Design the foot for a steel-tube feeding stand that stands on tiles or wood, often wet, and gets mopped round. It must not scratch or slide, and it has to go in by hand without glue or tools.

It fits a round 8 mm hole in the flat underside of a 22.2 mm square tube with a 1 mm wall and 2 mm outer corners. Inside, the tube is 20.2 mm high. The foot should not show beyond the tube's sides. With a dog's paw in a bowl, one foot carries up to 60 N. Four go on each stand, so 120,000 a year.

Grip, a soft touch and a snap fit all point to rubber. EPDM stands up to water and cleaning agents, and compression moulding suits so small a solid piece.

Below the tube the foot is a dome 22 mm across and 11 mm high, just within the tube's width. The 8 mm stem fills the hole for the 1 mm thickness of the wall. Above that a barb spreads to 9.4 mm and catches on the inside. It tapers to 6.6 mm at the tip, which leads it into the hole.

A 4 mm blind hole, 8 mm deep, runs down the stem from the top. It gives the barb somewhere to fold as it is pushed through. The mould parts at the flat shoulder, where flash is hidden against the tube.

The model, in OpenSCAD:

```openscad
// Foot.

$fn = 96;

TUBE_WALL = 1;
FOOT_D = 22;
FOOT_H = 11;
// barbed stem
FOOT_HOLE = 8;
BARB = 0.7;
BARB_H = 4;
// lets the barb fold
FOOT_CORE = 4;
FOOT_CORE_DEPTH = 8;

eps = 0.01;

stem = FOOT_HOLE / 2;
top = TUBE_WALL + BARB_H;

module foot() {
    difference() {
        rotate_extrude()
            polygon(concat(
                [for (a = [0 : 360 / $fn : 90]) [FOOT_D / 2 * sin(a), -FOOT_H * cos(a)]],
                [
                    [stem, 0],
                    [stem, TUBE_WALL],
                    [stem + BARB, TUBE_WALL],
                    [stem + BARB, TUBE_WALL + BARB],
                    [stem - BARB, top],
                    [0, top]
                ]
            ));
        translate([0, 0, top - FOOT_CORE_DEPTH])
            cylinder(d = FOOT_CORE, h = FOOT_CORE_DEPTH + eps);
    }
}

foot();
```
